- Job: close the rear of a wafer prealigner and hold its connectors. 150 a year.
- Datum: middle of the foot, on the inner face; "right" is seen from outside.
- Base and deck edges meet the inner face, with M2.5 threads at 0 and ±102.5 mm, heights 3 and 97.5. The base's notch is 230.2 wide, 5 deep and 6 high.
- The cover's top rests at height 139, with M3 screws at 0 and ±102.5, 2.6 out from the datum face. Its 1 mm end flanges start at ±115.4, are flat to ±127 and lie flush 5 mm out, ±0.25. Their holes are at ±121.7, heights 18 and 126.5, for M3 screws that thread into this plate.
- Two D-sub plugs at height 44: 31.5 right (posts 24.99 apart) and 76.7 right (33.32). Flanges, 12.5 high, lie inside; shells rise 5.9 from them and must project 4 mm. Post studs are 5 long, their nuts 3.5.
- M8 vacuum coupling: 31.5 right, height 70.7.
- Loads: plugging by hand.

The plugs and the cover want different thicknesses. I mill the plate from 6061, 5 mm thick, and nickel plate it. At 5 mm the top edge can hold the cover's M3 threads, with 0.9 mm of metal on their thinner side.

That is too thick for the D-subs, whose shells would stand out by only 0.9 mm. Each plug therefore has a recess 14.5 mm high that leaves a 1.5 mm wall. The shell then projects 5.9 - 1.5 = 4.4 mm, and the 5 mm studs reach right through their 3.5 mm nuts. The vacuum coupling has a plain Ø8.2 hole in the full thickness.

The body is 230 mm wide and stands in the base's notch. Above the base, tongues run out to ±126.5 mm under the cover's flanges. They are 3.75 mm thick, which leaves 0.25 mm under each flange for the scatter of its folds.

Six M2.5 screws sit in counterbores 2.6 mm deep, so their heads don't stand out.

The part in CadQuery (millimetres):

```python
"""Rear plate. The side plate with the three ports. Its x runs to the right, seen from outside; the places in DSUBS and INLET_X are positive to the left."""

import cadquery as cq

BOTH = (-1, 1)
PITCH = {2: 0.4, 2.5: 0.45, 3: 0.5, 4: 0.7, 5: 0.8}
CLEARANCE = {2: 2.4, 2.5: 2.9, 3: 3.4, 4: 4.5}  # ISO 273 medium
CLOSE_FIT = {2: 2.2, 3: 3.2}  # ISO 273 fine
COUNTERBORE = {2.5: 5, 3: 6}
CORNER_R, TIGHT_R = 3.5, 2.5  # inside corners of milled outlines
TIP_R = 1
WIDTH = 152.4
HEIGHT = 140
BASE_T = 6
PANEL_X = 115  # half the bare length of a side plate
SCREW_XS = (-102.5, 0, 102.5)
SIDE_SINK = 2.6
SIDE_T = 5
SIDE_Y = WIDTH / 2 - SIDE_T
TONGUE_X = 126.5  # the side plates go on under the cover's flanges
TONGUE_T = SIDE_T - 1.25  # leaves 0.25 under each flange, for the scatter of the folds
TOP_THREAD = 6.5
DECK_Z, DECK_T = 94.5, 6
SIDE_SCREW_ZS = (BASE_T / 2, DECK_Z + DECK_T / 2)
SHEET = 1
SIDE_H = HEIGHT - SHEET
TOP_SCREW_Y = 73.8
FLANGE_SCREW_X, FLANGE_SCREW_ZS = 121.7, (18, 126.5)
DSUBS = {"host": (-31.5, 24.99, 16.9, 22), "power": (-76.7, 33.32, 25.2, 29.5)}
DSUB_Z, DSUB_WINDOW_H, DSUB_WINDOW_R = 44, 11.5, 2.5
DSUB_WALL = 1.5  # what is left of the plate before a plug's flange
DSUB_RECESS_END, DSUB_RECESS_H = 4, 14.5  # the recess for that flange: past each post, and high
INLET_X, INLET_Z = DSUBS["host"][0], 70.7
INLET_HOLE_D = 8.2


def tap(points, plane, d, depth, run_out=3):
    """A blind thread, to be cut along the plane's normal; its core hole goes run_out pitches deeper."""
    thread = plane.pushPoints(points).circle(d / 2).extrude(depth)
    core = plane.pushPoints(points).circle((d - PITCH[d]) / 2).extrude(depth + run_out * PITCH[d])
    return thread.union(core)


def pad(centre, length, width, radius, height):
    """A rounded rectangle, raised from its centre's level."""
    return cq.Workplane("XY", origin=centre).rect(length, width).extrude(height).edges("|Z").fillet(radius)


def side_plate():
    """Lies on its inner face, with y up. The cover's flanges lie in the rebates at its ends."""
    shoulder = BASE_T + CORNER_R
    end = [(PANEL_X, 0), (PANEL_X, shoulder), (TONGUE_X, shoulder), (TONGUE_X, SIDE_H)]
    tongues = cq.Workplane("XY").polyline(end + [(-x, y) for x, y in reversed(end)]).close().extrude(TONGUE_T)
    for corner_x, radius in ((PANEL_X, CORNER_R), (TONGUE_X, TIP_R)):
        tongues = (
            tongues.edges("|Z")
            .filter(lambda e: abs(abs(e.Center().x) - corner_x) < 0.01 and abs(e.Center().y - shoulder) < 0.01)
            .fillet(radius)
        )

    outer_face = cq.Workplane("XY", origin=(0, 0, SIDE_T))
    top = cq.Workplane("XZ", origin=(0, SIDE_H, 0))
    return (
        cq.Workplane("XY")
        .box(2 * PANEL_X, SIDE_H, SIDE_T, centered=(True, False, False))
        .union(tongues)
        .copyWorkplane(outer_face)
        .pushPoints([(x, z) for x in SCREW_XS for z in SIDE_SCREW_ZS])
        .cboreHole(CLEARANCE[2.5], COUNTERBORE[2.5], SIDE_SINK)
        .copyWorkplane(outer_face)
        .pushPoints([(FLANGE_SCREW_X * s, z) for s in BOTH for z in FLANGE_SCREW_ZS])
        .hole(3)
        .cut(tap([(x, TOP_SCREW_Y - SIDE_Y) for x in SCREW_XS], top, 3, TOP_THREAD))
    )


part = side_plate()
for x, posts, _, window in DSUBS.values():
    centre = (-x, DSUB_Z, 0)
    slot_length = posts + CLOSE_FIT[3]
    part = (
        part.cut(pad(centre, posts + 2 * DSUB_RECESS_END, DSUB_RECESS_H, TIGHT_R, SIDE_T - DSUB_WALL))
        .cut(pad(centre, window, DSUB_WINDOW_H, DSUB_WINDOW_R, SIDE_T))
        .cut(cq.Workplane("XY", origin=centre).slot2D(slot_length, CLOSE_FIT[3]).extrude(SIDE_T))
    )
part = part.cut(cq.Workplane("XY").center(-INLET_X, INLET_Z).circle(INLET_HOLE_D / 2).extrude(SIDE_T))

result = part
```
